In a walking robot's joint, this part takes the torque from a servo to the cheek of a moulded yoke. Heights count from the shoulder on the output shaft.

- Output: 25 teeth, 6.0 mm over the tips and 5.4 at the roots, ending at height 2.7. A 2.6 mm tapping screw with a head 7 across and 1.3 high enters its end.
- Servo case: 1.2 high within 7.5 mm of the axis, and out to 16.5 on one side, which the cheek's screw never nears. A 10 mm recess surrounds the shaft.
- Cheek: 16 wide and 4 thick, its inner face at height 1.7. It slides on square to the shaft. It may be shaped to match, up to 3 mm deep. One 2 mm tapping screw passes through it, 10.5 mm from the axis.
- Torque: 0.98 N m each way, without play.
- It is fitted and removed with hand tools.
- Quantity: 28,000 a year.

A screw in a clearance hole would let the joint rock, so the torque goes through a wedge. The arm is 10 mm wide at the axis. Its flanks lean 15° and narrow by 2° a side toward the end that enters the cheek first. The cheek's screw draws them into a channel of the same shape until no play is left. Each half of a flank carries 980 / 8.2 = 120 N on about 20 mm², or 6 MPa, which acetal bears.

A pad 0.2 mm high lies round the screw's pilot. It meets the roof of the channel as the flanks close, so the screw doesn't bend that thin roof. A small boss below gives the screw more thread, and passes outside the servo's crown.

The toothed bore is 0.03 mm tight on the output. The centre screw's seat is at height 2.8, just above the shaft's end, so the screw clamps the horn on the shoulder. At 28,000 a year, teeth, seat and pilot all come from the mould.

The model, in build123d:

```python
"""Arm horn. z runs up from the servo's middle, so the shoulder from which the brief counts heights lies at z = 17.8."""

import math
from build123d import *

CORNER = 1.5
PILOT = 1.6
SHOULDER_Z = 17.8
SPLINE_D = 6
SPLINE_ROOT = 5.4
SPLINE_TEETH = 25
HORN_UNDER = 19.2
HORN_TOP = 21.8
HUB_D = 9.4
HEAD_SEAT = 20.6
HEAD_ROOM = 7.4
SPLINE_TIGHT = 0.03  # on diameter: a horn is pressed onto the spline, and has no play on it
ARM_SCREW = 10.5  # the screw in each cheek, from the axis
ARM_W, ARM_L, ARM_NOSE = 10, 13, 5.2  # the arm's top: width at the axis, length behind it and before it
FLANK, ARM_TAPER, ARM_ROOM = 15, 2, 0.2  # the arm is a wedge: lean of its flanks, their taper in plan, room above it
ARM_PAD_D = 4.4  # a pad fills that room under the screw's head: the cheek is clamped on it as the flanks close


def sin(degrees):
    return math.sin(math.radians(degrees))


def cos(degrees):
    return math.cos(math.radians(degrees))


def tan(degrees):
    return math.tan(math.radians(degrees))


def rounded(*points, r=CORNER):
    """A polygon with round corners; a third number on a point is its own radius."""
    with BuildSketch(mode=Mode.PRIVATE) as outline:
        with BuildLine():
            Polyline(*[p[:2] for p in points], close=True)
        make_face()
        for x, y, radius in ((*p, r)[:3] for p in points):
            if radius:
                fillet(outline.vertices().sort_by_distance((x, y, 0))[0], radius)
    face = outline.sketch.face()
    return face if face.normal_at().Z > 0 else -face


def spline(tight=0.0):
    """The servo's 25-tooth output spline, so much smaller across."""
    step = 180 / SPLINE_TEETH
    radii = [((SPLINE_ROOT if k % 2 else SPLINE_D) - tight) / 2 for k in range(2 * SPLINE_TEETH)]
    return Face(Wire.make_polygon([(r * cos(k * step), r * sin(k * step)) for k, r in enumerate(radii)]))


def arm_wedge(under, top=HORN_TOP, nose=ARM_NOSE):
    """The horn's arm. The cheek's screw draws its leaning flanks into a channel of the same shape, which leaves no play."""
    side = [(x, ARM_W / 2 + x * tan(ARM_TAPER)) for x in (-ARM_L, nose - 1.7)] + [(nose, ARM_W / 4)]
    plan = rounded(*[(x, -y) for x, y in side], *reversed(side), r=1)
    with BuildPart(mode=Mode.PRIVATE) as wedge:
        extrude(Pos(0, 0, under) * Face(plan.outer_wire().offset_2d((HORN_TOP - under) * tan(FLANK))), top - under, taper=FLANK)
        split(bisect_by=Plane.YZ.offset(nose + 0.25), keep=Keep.BOTTOM)  # a flat for the gate
    return wedge.part


def arm_pad():
    """The pad on such an arm, with a lead-in for the cheek that slides over it."""
    return Pos(-ARM_SCREW, 0, HORN_TOP) * Solid.make_cone(ARM_PAD_D / 2 + ARM_ROOM, ARM_PAD_D / 2, ARM_ROOM)


DOWN = (Align.CENTER, Align.CENTER, Align.MAX)

with BuildPart() as horn:
    add([arm_wedge(HORN_UNDER), arm_pad()])
    with Locations((0, 0, HORN_UNDER)):
        Cylinder(HUB_D / 2, HORN_UNDER - SHOULDER_Z, align=DOWN)
        with Locations((-ARM_SCREW, 0)):
            Cylinder(2.2, HORN_UNDER - SHOULDER_Z, align=DOWN)
    with Locations((0, 0, HORN_TOP)):
        Hole(HEAD_ROOM / 2, HORN_TOP - HEAD_SEAT)
        with Locations((-ARM_SCREW, 0)):
            Hole(PILOT / 2)
    extrude(spline(SPLINE_TIGHT), HORN_TOP, mode=Mode.SUBTRACT)

result = horn.part
```
